Each front end of the robot has a work lamp that sits behind the wall, with its face looking out through an opening. We need the frame round that face, on the outside.

From the lamp's centre: the face is 110 mm wide and 114 mm high and stands 3 mm out of the wall. The opening in the 1.5 mm aluminium wall is 112 × 116 mm. The lamp has eight M4 threads, at the corners and side middles of a rectangle 148 wide and 131 high. Its screws pull the lamp and a soft gasket against the wall from behind, and their heads bear on your part.

It gets rain, mud, stones and brushing, and it is the first thing people see. Make 20 a year.

The frame has to hide the gap round the lamp and spread eight screw heads over a thin wall, so that the gasket is pressed evenly between them. It also gets scrubbed, and paint would chip at the screws. I take 2 mm stainless 304, laser-cut flat and mirror polished like chrome, with no coat to damage.

At 2 mm it leaves the lamp's face 1 mm proud, so mud can be wiped off without a ledge round the lens. The opening is 111 × 115 mm: half a millimetre of play a side, and narrower than the hole in the wall, so the wall's cut edge is covered.

Outside it measures 165 × 146 mm, which leaves at least 7.5 mm from screw centre to edge. The eight holes are 4.5 mm.

CAD program (OpenSCAD, mm):

```openscad
// Lamp bezel.

$fn = 96;

SKIN = 2;
CLEAR = 4.5;  // M4
BEZEL = [165, 146];
LAMP_FACE = [110, 114];
LAMP_SCREWS = [148, 131];

// Points of a centred pattern, w and h apart.
function grid(w, h, nx = 2, ny = 2) =
    [for (i = [0 : nx - 1], j = [0 : ny - 1]) [(i - (nx - 1) / 2) * w, (j - (ny - 1) / 2) * h]];

LAMP_HOLES = [for (p = grid(LAMP_SCREWS[0] / 2, LAMP_SCREWS[1] / 2, 3, 3)) if (p != [0, 0]) p];

module discs(points, d) {
    for (p = points)
        translate(p)
            circle(d = d);
}

module pad(w, h, r) {
    offset(r = r)
        square([w - 2 * r, h - 2 * r], center = true);
}

module bezel() {
    linear_extrude(SKIN)
        difference() {
            pad(BEZEL[0], BEZEL[1], 3);
            pad(LAMP_FACE[0] + 1, LAMP_FACE[1] + 1, 2);
            discs(LAMP_HOLES, CLEAR);
        }
}

bezel();
```
